A palm-sized indoor flying toy of up to 40 g needs the upper half of its guard. Heights are from the floor, radii from the toy's vertical axis.

- Keep a palm off four 37 mm propellers at (±21.5, ±21.5), tops at 29.1 mm, and let their air through.
- Sit on the lower frame's rim at height 27.5: a wall between radii 54.85 and 55.95, in eight pads 10 mm wide, one every 45° from the x axis.
- Take four 1.4 x 4 mm self-tapping screws from below, at radius 53.2 on the diagonals, through 1 mm seats.
- Locate on four tongues on the x and y axes, 4.3 mm wide, radii 52.95 to 54.25, rising to 31. Beside them, inside the rim's wall, the frame is clear above 24.5.
- Stay within radius 62 and height 54.
- Survive falls from 1.2 m.
- Look like rose-gold metal.
- Moulds have no side cores.
- 200,000 a year.

Air has to get in and palms have to stay out, so this is a lattice dome. ABS suits it: it is tough in thin ribs and takes a metallised coat. The part is injection moulded, and every window opens along the draw.

The skin is 1.1 mm and most ribs are 1.4 mm wide. Eight spokes carry a blow from the flat top disc to the rim. Under each runs a keel 1.15 mm wide that reaches 2.2 mm below the outer face, which adds depth without closing the windows. The disc, 22 mm across, also gives the melt a central gate, with the same flow length to all eight pads.

The rim slots are open at the lower edge, so they need no side core. Behind the diagonal pads stand 3.1 mm posts with 1.1 mm pilot holes. The screws reach 3 mm into them. Behind the other four pads, pairs of ribs straddle the tongues with about 0.25 mm of play a side. They hang 2.6 mm below the seam, so they find the tongues before the rims meet.

The model, in build123d:

```python
"""Upper cage."""

import functools
import math
from build123d import *

CAGE_R = 56
DECK = 18.4                                    # floor of the space to which posts and guide ribs are trimmed, well below them all
SEAM = 27.5                                    # where the cage halves meet
WALL = 1.0
STOUT = 1.3                                    # ribs that stand free at the end of the flow
UP = (Align.CENTER, Align.CENTER, Align.MIN)
OUT = (Align.MIN, Align.CENTER)
TOP, HEIGHT = 46.3, 46                         # the dome's apex, and the flat top disc that cuts it off
CROWN_R, CROWN_END = 182, 45                   # the dome's large radius, and how far out it runs
BROW_R, BROW_Z = 55.35, 33                     # top edge of the rim; the dome ends just inside it
RING_Z = 31.7                                  # underside of the upper rim ring
SKIN, DISC_T = 1.1, 1.2
RIB, SPOKE, WINDOW_R = 1.4, 3.3, 0.4
RIB_EDGE = 0.22
DISC_R, STAR_R, STAR_FOOT = 11, 18.5, 36       # top disc, the points of its star, and the angle at which they leave it
CHEVRON_IN, CHEVRON_OUT = 27.8, 38.7           # apexes of the two rows of chevrons
KNOT_R, TIP_R, FORK_R = 37.2, 55.2, 53         # where chevrons meet the spokes, the broad pads and the diagonal ribs
LOBE_R, LOBE_W, NECK_W = 52.8, 7, 2.6          # the feet of the broad and of the diagonal spokes
KEEL_W, KEEL_H = 1.15, 2.2                     # stiffener under each of the eight spokes
FOOT_R, FOOT_W = 54, 3.2                       # the short ribs flare from this radius into the rim ring
DIMPLE_D, DIMPLE_H = 1.9, 0.2                  # one on each broad spoke
PAD_W, SLOT_R = 10, 1.6
SEAM_R = CAGE_R - 0.05
POST_R, POST_D = 53.2, 3.1                     # screw posts behind the diagonal pads
GUIDE_Y, GUIDE_Z = 3.1, 24.9                   # guide ribs behind the other four
PILOT_D = 1.1
PILOT_L = 3.8
LEAD_IN = 0.2


def polar(r, angle):
    return r * math.cos(math.radians(angle)), r * math.sin(math.radians(angle))


def slope(height, angle=1):
    return height * math.tan(math.radians(angle))


def section(*points):
    """A radial section from (radius, height) corners."""
    with BuildSketch(Plane.XZ) as cut:
        Polygon(*points, align=None)
    return cut.sketch


def facing_out(r, angle, z=0):
    """An upright plane at that radius, looking outward."""
    return Plane((*polar(r, angle), z), x_dir=(*polar(1, angle + 90), 0), z_dir=(*polar(1, angle), 0))


def rim_slots(base, way):
    """Outlines of the eight slots between the pads, with rounded corners at base and open toward way (+1 up, -1 down)."""
    half = CAGE_R * math.sin(math.pi / 8 - math.asin(PAD_W / 2 / CAGE_R))
    with BuildSketch(*[facing_out(CAGE_R - 8, 22.5 + 45 * k, base) for k in range(8)]) as slots:
        Polygon(*[(-half + 0.2, 0), (half - 0.2, 0), (half + 0.1, 8 * way), (-half - 0.1, 8 * way)][::way], align=None)
        fillet([v for v in slots.vertices() if abs(v.Y) < 0.01], SLOT_R)
    return slots.sketch


def dome(depth, inner=0):
    """Five points of the dome's two arcs, depth under its outer face, from the radius inner to the brow."""
    turn = math.asin(CROWN_END / CROWN_R)
    knee = Vector(CROWN_END, TOP - CROWN_R * (1 - math.cos(turn)))
    chord = Vector(BROW_R - 0.15, BROW_Z - 0.15) - knee
    end = 2 * math.atan2(-chord.Y, chord.X) - turn
    small = chord.X / (math.sin(end) - math.sin(turn))
    way = lambda a: Vector(math.sin(a), math.cos(a))
    crown = lambda a: Vector(0, TOP - CROWN_R) + way(a) * (CROWN_R - depth)
    brow = lambda a: knee - way(turn) * small + way(a) * (small - depth)
    first = math.asin(inner / (CROWN_R - depth))
    return crown(first), crown((first + turn) / 2), crown(turn), brow((turn + end) / 2), brow(end)


def dome_band(upper, lower, inner=0):
    """The section between two depths under the dome's outer face."""
    a, b = dome(upper, inner), dome(lower, inner)
    with BuildSketch(Plane.XZ) as band:
        with BuildLine():
            for p in (a, b):
                ThreePointArc(*p[:3])
                ThreePointArc(*p[2:])
            Line(a[0], b[0])
            Line(a[-1], b[-1])
        make_face()
    return band.sketch


def under_dome(depth, *corners):
    """The section under the dome from that depth, closed by further corners that end on the axis."""
    p = dome(depth)
    with BuildSketch(Plane.XZ) as room:
        with BuildLine():
            ThreePointArc(*p[:3])
            ThreePointArc(*p[2:])
            Polyline(p[-1], *corners, p[0])
        make_face()
    return room.sketch


def lattice_windows():
    """The seven windows between a broad spoke and the next diagonal, mirrored and repeated four times."""
    foot, star = Vector(polar(DISC_R, STAR_FOOT)), Vector(STAR_R, 0)
    mid = Vector(polar(1, 22.5))
    root = mid * (star.cross(foot).Z / mid.cross(foot - star).Z)
    inner, outer, beyond = mid * CHEVRON_IN, mid * CHEVRON_OUT, CAGE_R + 6
    knot, tip = Vector(KNOT_R + 1, 0), Vector(TIP_R, 0)
    joint, fork = Vector(polar(KNOT_R, 45)), Vector(polar(FORK_R, 45))
    cells = [(Vector(0, 0), star, foot), (star, knot, inner, root),
             (foot, root, inner, joint, Vector(polar(DISC_R - 1, 45))),
             (knot, tip, outer, inner), (inner, outer, fork, joint),
             (outer, tip, Vector(beyond, 0), mid * beyond), (outer, mid * beyond, Vector(polar(beyond, 45)), fork)]
    with BuildSketch() as plates:
        Circle(DISC_R)
        Rectangle(beyond, SPOKE, align=OUT)
        with Locations((LOBE_R, 0)):
            RectangleRounded(12, LOBE_W, 1.2, align=OUT)
        Rectangle(beyond, RIB + 0.2, rotation=45, align=OUT)
        with Locations(fork):
            Rectangle(12, NECK_W, rotation=45, align=OUT)
        with Locations(Rot(0, 0, 22.5)):
            Polygon((FOOT_R, -RIB / 2), (BROW_R, -FOOT_W / 2), (beyond, -FOOT_W / 2), (beyond, FOOT_W / 2), (BROW_R, FOOT_W / 2), (FOOT_R, RIB / 2), align=None)
    with BuildSketch() as eighth:
        for cell in cells:
            with BuildSketch():
                Polygon(*cell, align=None)
                offset(amount=-RIB / 2, kind=Kind.INTERSECTION)
                add(plates.sketch, mode=Mode.SUBTRACT)
                offset(amount=-WINDOW_R)
                offset(amount=WINDOW_R)
    with BuildSketch() as windows:
        with PolarLocations(0, 4):
            add(eighth.sketch)
            add(mirror(eighth.sketch, Plane.XZ, mode=Mode.PRIVATE))
    return windows.sketch


def window_edge(edge):
    """False for the dome's own meridian, knee and brow, which bound no window."""
    a, b = edge @ 0.2, edge @ 0.8
    return not (abs(a.Y) + abs(b.Y) < 1e-4 or abs(a.Z - b.Z) < 1e-6 and math.hypot(a.X, a.Y) > CROWN_END - 0.01)


@functools.cache
def make_upper_cage():
    pad_in = SEAM_R - SKIN
    with BuildPart() as keel:
        extrude(dome_band(SKIN * 0.8, KEEL_H, DISC_R - 2), KEEL_W / 2, both=True)
    with BuildPart() as inside:
        # a screw post behind each diagonal pad, two guide ribs behind each of the others, keels under the spokes
        with Locations((0, 0, SEAM)), PolarLocations(POST_R, 4, 45):
            Cone(POST_D / 2, POST_D / 2 + slope(10, 0.6), 10, align=UP)
        with BuildSketch(Plane.XY.offset(SEAM)):
            with PolarLocations(POST_R, 4, 45):
                Rectangle(2.5, WALL + 0.3, align=OUT)
            with PolarLocations(pad_in - 1, 4), Locations((0, GUIDE_Y), (0, -GUIDE_Y)):
                Rectangle(1.6, STOUT, align=OUT)
        extrude(amount=9, taper=-0.6)
        with BuildSketch(Plane.XY.offset(GUIDE_Z)):
            with PolarLocations(pad_in - 1.15, 4), Locations((0, GUIDE_Y), (0, -GUIDE_Y)):
                Rectangle(STOUT, STOUT)
        extrude(amount=12, taper=-0.6)
        revolve(under_dome(SKIN * 0.6, (SEAM_R - SKIN / 2, SEAM), (SEAM_R - SKIN / 2, DECK), (0, DECK)), mode=Mode.INTERSECT)
        with PolarLocations(0, 8):
            add(keel.part)
        with Locations((0, 0, HEIGHT - DISC_T)):
            Cylinder(DISC_R - 0.7, DISC_T - 0.3, align=UP)
        with Locations((0, 0, SEAM)), PolarLocations(POST_R, 4, 45):
            Cylinder(PILOT_D / 2, PILOT_L, align=UP, mode=Mode.SUBTRACT)
            Cone(PILOT_D / 2 + LEAD_IN, PILOT_D / 2, LEAD_IN, align=UP, mode=Mode.SUBTRACT)
    with BuildPart() as rim:
        revolve(section((pad_in, SEAM), (SEAM_R, SEAM), (BROW_R, BROW_Z), (BROW_R - 1.3, BROW_Z)))
        extrude(rim_slots(RING_Z, -1), 10, mode=Mode.SUBTRACT)
    with BuildPart() as cage:
        revolve(dome_band(0, SKIN))
        extrude(lattice_windows(), TOP + 1, mode=Mode.SUBTRACT)
        outer = [f for f in cage.faces() if f.geom_type in (GeomType.SPHERE, GeomType.TORUS) and f.normal_at().Z > 0]
        chamfer([e for f in outer for e in f.edges() if window_edge(e)], RIB_EDGE)
        add([rim.part, inside.part])
        with Locations((0, 0, HEIGHT)):
            Cylinder(DISC_R + 1, 1, align=UP, mode=Mode.SUBTRACT)
        ball = (DIMPLE_D ** 2 / 4 + DIMPLE_H ** 2) / (2 * DIMPLE_H)
        with Locations((0, 0, TOP - CROWN_R)), PolarLocations(0, 4):
            with Locations(Rot(0, math.degrees(math.asin(KNOT_R / CROWN_R)), 0) * Pos(0, 0, CROWN_R + ball - DIMPLE_H)):
                Sphere(ball, rotation=(90, 0, 0), mode=Mode.SUBTRACT)
    return cage.part


result = make_upper_cage()
```
